Please design the removable cover for the drive end of a robot's large joint. Datum: the joint's axis, with z from its moving seam and x toward the side branch. The housing's round outside has radius 78 mm at z = 125 and 73.5 mm at z = 165; continue it smoothly. Your rim lies in the plane z = 143 + 0.384x and presses on a foam seal.

Four PC-ABS tabs, 9 mm wide, fix the cover. They stand at ±72° and ±125° from x, with outer faces at about 69 and 72 mm radius. From 3 mm above the rim, each has a tongue 7 mm wide between two edge rebates 2.5 mm deep.

Inside, cables reach z = 208 within 38 mm of the axis, or 41 mm toward the branch. From there they bend down, past radius 53 mm at z = 200, to radius 56 mm below z = 190. Away from the branch the motor's lead stands out further, to radius 61 mm at the rim. Keep the whole cover below z = 245. Indoors, IP54, handled by the public; 1,200 a year.

The cover must close a slanted rim, clear the cables and look like part of the housing. A moulded PC-ABS shell does this and can be solvent-welded to the tabs.

The wall is 2.6 mm throughout. Its radius falls from rim to end, so the shell leaves the mould along the axis. The end crosses the axis at z = 220 and tilts by 12°; there the inside is at about z = 217, some 9 mm above the cables, and on the low side still about 1 mm above their 38 mm circle. The side wall clears their bend by about 3 mm, and at the rim the motor's lead by over 10 mm. Its outer edge has a 2 mm radius. A band round the end and a tongue down the side away from the branch lie 1.1 mm lower, behind a bevel. The inside follows them, which keeps the wall even.

Two ribs hold each tab. They are 0.9 mm thick at the foot, to limit sink marks, and widen by 0.5° a side. At the foot their 7.2 mm gap leaves 0.1 mm on each side of the tongue. They reach 2.4 mm past the tab's face, into its rebates. No screw hole crosses the mould's draw.

The model, in build123d:

```python
"""Large cap."""

import math
from dataclasses import dataclass
from functools import cache
from build123d import *

class Sizes:
    """A named set of sizes."""

    def __init__(self, **sizes):
        self.__dict__.update(sizes)


TAPPING = Sizes(d=2.2, head_d=4.2, head=1.8, pilot=1.7)
LARGE_SKIN = Sizes(rows=((20, 77), (70, 79), (125, 78), (165, 73.5), (200, 59), (230, 36)), length=220, split=143, slant=21, wall=5, tabs=(72, 125), screw=12)
END_TILT = 12
CAP_WALL = 2.6
CAP_EDGE_R = 2
CROWN_STEP, CROWN_BEVEL = 1.1, 2.5  # the band round a cap's end and its tongue lie this much lower, behind a bevel this wide
CROWN_BAND, TONGUE_WIDTH, TONGUE_ROOT, TONGUE_FLARE = 0.17, 0.26, 0.62, 0.3  # shares of the barrel's radius
TAB = Sizes(width=9, depth=4.4, drop=12, tenon=8, screw=7.5, sink=0.3, draft=1, pad=11, lead_in=1.5)  # a cap's tabs and their pads
CAP_RIB = Sizes(thick=0.9, foot=3, grip=2.4, draft=0.5, play=0.1)  # two hold each tab; a third of the cap's wall at the foot and at most about 0.6 of it at the top, to limit sink marks
KEY_BOARD = Sizes(r=24, screw_r=18, plug=(8, -9, 90))
KEY_D, KEY_CIRCLE_R, KEY_WEB = 9, 15, 4.5


@dataclass
class Drilled:
    """A hole into the face at a place, against that place's z.

    depth: to the drill's point; seat: its counterbore; cone: its countersunk head; sink: how deep the head sits; edge: the break at its mouth.
    """

    at: Location
    d: float
    depth: float
    tap: float = 0
    tap_depth: float = 0
    pitch: float = 0
    seat: float = 0
    sink: float = 0
    cone: float = 0
    reamed: bool = False
    edge: float = 0


def drill_point(d):
    return d / 2 / math.tan(math.radians(59))


def circle_of(count, r, z, facing=1, start=0):
    """Places on a bolt circle, facing along +z or -z."""
    return [Rot(0, 0, start + 360 * k / count) * Pos(r, 0, z) * Rot(0 if facing > 0 else 180, 0, 0) for k in range(count)]


def broken(corners):
    """The points of an outline of (r, z) corners; a third number chamfers its corner."""
    points = []
    for k, (r, z, *size) in enumerate(corners):
        for other in (corners[k - 1], corners[(k + 1) % len(corners)]) if size else ():
            share = size[0] / math.dist((r, z), other[:2])
            points.append((r + (other[0] - r) * share, z + (other[1] - z) * share))
        if not size:
            points.append((r, z))
    return points


def section(corners, plane=Plane.XZ):
    with BuildSketch(plane) as sketch:
        with BuildLine():
            Polyline(broken(corners), close=True)
        make_face()
    return sketch.sketch


@cache
def cutter(d, depth, tap, tap_depth, seat, sink, cone, edge):
    """What the tools of one hole take away."""
    steps = [(seat, sink)] * bool(seat) + [(tap, tap_depth)] * bool(tap) + [(d, depth - drill_point(d))]
    level = 1.5 * bool(seat or cone)
    corners = [(0, level)]
    if cone:
        corners.append((cone / 2 + sink + level, level))
        level = (d - cone) / 2 - sink
    elif edge:
        corners.append((steps[0][0] / 2 + edge + level, level))
        level = -edge
    for across, down in steps:
        corners += [(across / 2, level), (across / 2, -down)]
        level = -down
    with BuildPart() as tool:
        revolve(section([*corners, (0, -depth)]), Axis.Z)
    return tool.part


def drill(holes):
    add([h.at * cutter(h.d, h.depth, h.tap, h.tap_depth, h.seat, h.sink, h.cone, h.edge) for h in holes], mode=Mode.SUBTRACT)


def every(holes):
    return [hole for group in holes.values() for hole in group]


def slope(degrees):
    return math.tan(math.radians(degrees))


@cache
def meridian(skin, inset=0):
    """A barrel's outline as (radius, z), inset from the skin."""
    line = Edge.make_spline([Vector(r, z) for z, r in skin.rows])
    if not inset:
        return line
    return Edge.make_spline([line @ (k / 10) + (line % (k / 10)).rotate(Axis.Z, 90) * inset for k in range(11)])


def radius_at(skin, z, inset=0):
    line, low, high = meridian(skin, inset), 0, 1
    for _ in range(22):
        middle = (low + high) / 2
        low, high = (middle, high) if (line @ middle).Y < z else (low, middle)
    return (line @ low).X


@cache
def barrel(skin, inset=0):
    line = meridian(skin, inset)
    with BuildPart() as body:
        with BuildSketch(Plane.XZ.rotated((0, 0, 180))):
            with BuildLine():
                add(line)
                Polyline(line @ 1, (0, (line @ 1).Y), (0, (line @ 0).Y), line @ 0)
            make_face()
        revolve(axis=Axis.Z)
    return body.part


def split_plane(skin):
    return Plane((0, 0, skin.split)).rotated((0, -skin.slant, 0))


def end_plane(skin):
    return Plane((0, 0, skin.length)).rotated((0, -END_TILT, 0))


@cache
def tabs(skin):
    """For each of a cap's tabs: its angle, the level of the seam there, and the radius of its seat in the housing."""
    found = []
    for angle in (side * a for side in (1, -1) for a in skin.tabs):
        z = skin.split
        for _ in range(3):
            z = skin.split + slope(skin.slant) * radius_at(skin, z) * math.cos(math.radians(angle))
        found.append((angle, round(z, 1), round(radius_at(skin, z + 3, skin.wall) - 0.8, 1)))
    return found


def crown_bevel(face, outline):
    """The sloped strip that crosses a barrel's face along the outline of band and tongue."""
    rails = ([], [])
    for share in ((0.3 + k / 72) % 1 for k in range(72)):
        point = outline @ share
        normal = face.normal_at(point)
        across = normal.cross(outline % share)
        up = normal * CROWN_STEP - across * math.copysign(CROWN_BEVEL, across.Z)
        for rail, side in zip(rails, (-1.2, 1.2)):
            rail.append(point - normal * CROWN_STEP / 2 + up * side)
    return Face.make_surface_from_curves(*[Edge.make_spline(rail, periodic=True, parameters=list(range(73))) for rail in rails])


@cache
def cap_skin(skin, inset=0):
    """The cap's outside: a lower band runs round its end, and down the far side as a tongue. Inset, it is the inside, which follows it."""
    r, lag = max(radius for _, radius in skin.rows), 0.4 * inset
    crown = end_plane(skin).offset(-CROWN_BAND * r - lag)
    tip = skin.split - r * slope(skin.slant) + 0.2 * r - lag
    root = skin.length - CROWN_BAND * r - 0.6 * r * slope(END_TILT) - lag
    half, wide, flare = TONGUE_WIDTH * r / 2, TONGUE_ROOT * r / 2, TONGUE_FLARE * r
    with BuildPart() as core:
        add(barrel(skin, inset + CROWN_STEP))
        split(bisect_by=end_plane(skin).offset(-inset), keep=Keep.BOTTOM)
        fillet(core.faces().sort_by(Axis.Z)[-1].edges(), max(CAP_EDGE_R - inset, 1))
    with BuildPart() as stepped:
        add(barrel(skin, inset))
        split(bisect_by=crown, keep=Keep.BOTTOM)
        with BuildSketch(Plane.YZ) as tongue:
            side = [(half, tip), (wide, root - flare / 2), (wide + flare, root + flare / 2), (wide + flare, root + 2 * flare)]
            Polygon(*side, *[(-y, z) for y, z in reversed(side)], align=None)
            fillet(tongue.vertices().group_by(Axis.Y)[1], flare)
            fillet(tongue.vertices().group_by(Axis.Y)[0], 0.9 * half)
        extrude(amount=-2 * r, mode=Mode.SUBTRACT)
    face = stepped.faces().filter_by(GeomType.REVOLUTION)[0]
    outline = Wire([edge for edge in face.edges() if edge.center().Z > tip - 1])
    with BuildPart() as sleeve:
        add(barrel(skin, inset))
        add(barrel(skin, inset + 1.35 * CROWN_STEP), mode=Mode.SUBTRACT)
    with BuildPart() as body:
        add(split(sleeve.part, crown_bevel(face, outline), Keep.BOTH, mode=Mode.PRIVATE).solids().sort_by(Axis.Z)[0])
        add(core.part)
        split(bisect_by=split_plane(skin), keep=Keep.TOP)
    return body.part


def key_places(z):
    return [Pos(0, 0, z), *circle_of(4, KEY_CIRCLE_R, z)]


def key_posts(z, facing=1):
    return circle_of(2, KEY_BOARD.screw_r, z, facing, 45)


@cache
def cap_fittings(skin, keys):
    """A pair of thin ribs for each tab, and the keypad's posts."""
    with BuildPart() as fittings:
        for angle, z, r in tabs(skin):
            with BuildSketch(Plane.XY.offset(z + CAP_RIB.foot).rotated((0, 0, angle))):
                with Locations([(r - CAP_RIB.grip, side * (TAB.width - CAP_RIB.thick) / 2) for side in (1, -1)]):
                    Rectangle(2 * skin.wall, CAP_RIB.thick, align=(Align.MIN, Align.CENTER))
            extrude(amount=skin.length - z, taper=-CAP_RIB.draft)
        add(barrel(skin, CAP_WALL - 0.6), mode=Mode.INTERSECT)
        if keys:
            with Locations([end_plane(skin).location * at for at in key_posts(-CAP_WALL - KEY_WEB)]):
                Cone(2.2, 3.1, KEY_WEB + 0.5, align=(Align.CENTER, Align.CENTER, Align.MIN))
    return fittings.part


def keypad_holes(skin):
    end = end_plane(skin).location
    return {"key": [Drilled(end * at, KEY_D + 0.4, CAP_WALL + 3.5) for at in key_places(0)],
            "post": [Drilled(end * at, TAPPING.pilot, KEY_WEB + 1.2) for at in key_posts(-CAP_WALL - KEY_WEB, -1)]}


@cache
def cap_shell(skin):
    with BuildPart() as shell:
        add(cap_skin(skin))
        add(cap_skin(skin, CAP_WALL), mode=Mode.SUBTRACT)
    return shell.part


@cache
def make_cap(skin, keys=False):
    with BuildPart() as cap:
        add(cap_shell(skin))
        add(cap_fittings(skin, keys))
        if keys:
            drill(every(keypad_holes(skin)))
    return cap.part


result = make_cap(LARGE_SKIN)
```
